- A scrap grapple swings under its link on a steel pin of 70 mm (69.85 mm actual). This part is the bearing between pin and link; one sits at each end of the link's tube.
- The tube is 120 mm outside and 436 mm long. Its ends can be bored to suit.
- Load: 45 kN on each bearing, jerks included, always from the same side.
- Motion: slow swinging, up to 19 degrees each way.
- Grease comes from a nipple at the tube's middle and reaches the bearing from its inner end.
- Rain, grit and late greasing are normal. A workshop must be able to replace it without replacing the tube.
- Needed: 240 a year.

Slow swinging under load, with grit and little grease, calls for a hard surface more than for a soft bearing metal. The bush is turned from 16MnCr5, case-hardened and ground.

Its length is 70 mm. Less the chamfers, 45 kN over 70 × 68 mm is 9.5 MPa, a low pressure that tolerates a missed greasing.

The outside is 85.06 mm, for a press fit in an 85 mm bore. That makes the wall 7.5 mm, thick enough to stay tough behind its hard skin, and leaves 17.5 mm of tube round it.

All edges have 1 mm chamfers. They lead the bush into the tube and the pin into the bush, and either end may go in first. Grease arrives at the end face, so the bush needs no hole.

The model, in CadQuery:

```python
"""Link bush."""

import cadquery as cq

LEAD = 1                            # lead-in chamfer
PRESS = 0.06
HEAD_PIN_D = 70
LINK_TUBE_BORE = 85
LINK_BUSH_L = 70


def sleeve(outer, bore, length, lead=LEAD):
    piece = cq.Workplane("XY").circle(outer / 2)
    if bore:
        piece = piece.circle(bore / 2)
    piece = piece.extrude(length)
    if lead:
        piece = piece.edges("%CIRCLE").chamfer(lead)
    return piece


def make_link_bush():
    return sleeve(LINK_TUBE_BORE + PRESS, HEAD_PIN_D, LINK_BUSH_L)


result = make_link_bush()
```
